A servo's flat lead leaves its case through a notch at the joint between two case parts. This part closes the notch against water and protects the lead where it bends. Distances are from the lead's centre at the outer face.

- Notch: 5.9 mm wide, floor 1.4 mm below the centre with 0.6 mm corner radii. The other case part closes it 1.4 mm above, over the outer 0.4 mm of the wall; just behind that edge the joint's 0.7 mm sealing ring presses down on this part.
- The wall there is 2.1 mm thick.
- Lead: three round cores side by side, each 1.5 mm across.
- Up to 5 mm may stand out beyond the case.
- It must stay put when the lead is tugged, and meets mud, water and some grease.
- 100,000 pieces a year.

Water can pass in two places: round the part and between the cores. Nitrile rubber seals both by squeeze and stands grease. It is compression moulded, parted at the level of the lead.

The neck is 6.1 x 3.0 mm, 0.1 oversize on each side of the notch, so the notch, the other case part and the sealing ring compress it all round. Three 1.4 mm holes grip the 1.5 mm cores, and a slot only 0.5 mm high joins them, so rubber reaches into the grooves between the cores.

A flange 7 x 4.1 mm and 1 mm thick lies behind the wall and a boot of the same section in front. Each overlaps the notch by 0.55 mm at the sides, so a tug can't draw the part through. The boot is 4.2 mm long and tapers by 4 degrees a side, which makes it softer toward the tip where the lead bends. An oblong mouth surrounds the lead there.

CAD program (FreeCAD, mm):

```python
"""Grommet. Its origin is where the lead passes the end face of the case."""

import math

import FreeCAD as App
import Part
from FreeCAD import Vector

CASE_Z = 5.7
WALL = 1.2
SPIGOT_PLAY = 0.1  # a side, of the bottom cover in the case
LIP_WALL = 0.8
INSIDE_R = 0.3
EDGE_R = 0.35
CORE_D, LEAD_Z = 1.5, 4.3
BOOT_W, BOOT_H, BOOT_L, BOOT_R, BOOT_DRAFT = 7, 4.1, 4.2, 0.9, 4
MOUTH_W, MOUTH_H, MOUTH_DEPTH = 4.8, 1.7, 0.8
NOTCH_W, NOTCH_R, GROMMET_SQUEEZE, GROMMET_FLANGE = 5.9, 0.6, 0.1, 1
PASSAGE_D, PASSAGE_WAIST = 1.4, 0.5  # the grommet grips each core and reaches into the grooves between them
NOTCH_H = 2 * (CASE_Z - LEAD_Z)
END_WALL = WALL + SPIGOT_PLAY + LIP_WALL


def line(a, b):
    return Part.LineSegment(a, b).toShape()


def arc(a, b, c):
    return Part.Arc(a, b, c).toShape()


def rounded_rectangle(width, height, radius, y):
    """A wire across the lead at y, about the lead's centre."""
    x, z = width / 2, height / 2
    xi, zi = x - radius, z - radius
    m = radius * math.sqrt(0.5)
    return Part.Wire([
        line(Vector(-xi, y, -z), Vector(xi, y, -z)),
        arc(Vector(xi, y, -z), Vector(xi + m, y, -zi - m), Vector(x, y, -zi)),
        line(Vector(x, y, -zi), Vector(x, y, zi)),
        arc(Vector(x, y, zi), Vector(xi + m, y, zi + m), Vector(xi, y, z)),
        line(Vector(xi, y, z), Vector(-xi, y, z)),
        arc(Vector(-xi, y, z), Vector(-xi - m, y, zi + m), Vector(-x, y, zi)),
        line(Vector(-x, y, zi), Vector(-x, y, -zi)),
        arc(Vector(-x, y, -zi), Vector(-xi - m, y, -zi - m), Vector(-xi, y, -z)),
    ])


def notch_section(squeeze=0.0):
    """The notch in the bottom cover, and with squeeze the grommet's neck that fills it; about the lead's centre."""
    x, z = NOTCH_W / 2 + squeeze, NOTCH_H / 2 + squeeze
    xi, zi = x - NOTCH_R, z - NOTCH_R
    m = NOTCH_R * math.sqrt(0.5)
    return Part.Face(Part.Wire([
        line(Vector(-xi, 0, -z), Vector(xi, 0, -z)),
        arc(Vector(xi, 0, -z), Vector(xi + m, 0, -zi - m), Vector(x, 0, -zi)),
        line(Vector(x, 0, -zi), Vector(x, 0, z)),
        line(Vector(x, 0, z), Vector(-x, 0, z)),
        line(Vector(-x, 0, z), Vector(-x, 0, -zi)),
        arc(Vector(-x, 0, -zi), Vector(-xi - m, 0, -zi - m), Vector(-xi, 0, -z)),
    ]))


def lead_passage(length):
    """Three cores side by side, along y."""
    y = -length
    r, z = PASSAGE_D / 2, PASSAGE_WAIST / 2
    dx = math.sqrt(r**2 - z**2)  # from a core's centre to where the waist meets its circle
    section = Part.Wire([
        arc(Vector(-CORE_D + dx, y, z), Vector(-CORE_D - r, y, 0), Vector(-CORE_D + dx, y, -z)),
        line(Vector(-CORE_D + dx, y, -z), Vector(-dx, y, -z)),
        arc(Vector(-dx, y, -z), Vector(0, y, -r), Vector(dx, y, -z)),
        line(Vector(dx, y, -z), Vector(CORE_D - dx, y, -z)),
        arc(Vector(CORE_D - dx, y, -z), Vector(CORE_D + r, y, 0), Vector(CORE_D - dx, y, z)),
        line(Vector(CORE_D - dx, y, z), Vector(dx, y, z)),
        arc(Vector(dx, y, z), Vector(0, y, r), Vector(-dx, y, z)),
        line(Vector(-dx, y, z), Vector(-CORE_D + dx, y, z)),
    ])
    return Part.Face(section).extrude(Vector(0, 2 * length, 0))


def lead_mouth(length):
    """The oblong mouth in the grommet's tip, from its floor outward."""
    section = rounded_rectangle(MOUTH_W, MOUTH_H, INSIDE_R, MOUTH_DEPTH - BOOT_L)
    return Part.Face(section).extrude(Vector(0, -length, 0))


inset = BOOT_L * math.tan(math.radians(BOOT_DRAFT))
boot = Part.makeLoft([
    rounded_rectangle(BOOT_W, BOOT_H, BOOT_R, 0),
    rounded_rectangle(BOOT_W - 2 * inset, BOOT_H - 2 * inset, BOOT_R - inset, -BOOT_L),
], True, True)
tip_edges = [e for e in boot.Edges if e.CenterOfMass.y < -BOOT_L + 0.001]
boot = boot.makeFillet(EDGE_R, tip_edges)

neck = notch_section(GROMMET_SQUEEZE).extrude(Vector(0, END_WALL, 0))
flange = Part.Face(rounded_rectangle(BOOT_W, BOOT_H, BOOT_R, END_WALL)).extrude(Vector(0, GROMMET_FLANGE, 0))

grommet = boot.fuse(neck).fuse(flange).removeSplitter()
grommet = grommet.cut(lead_passage(2 * BOOT_L)).cut(lead_mouth(MOUTH_DEPTH)).removeSplitter()

result = grommet
Part.show(result)
```
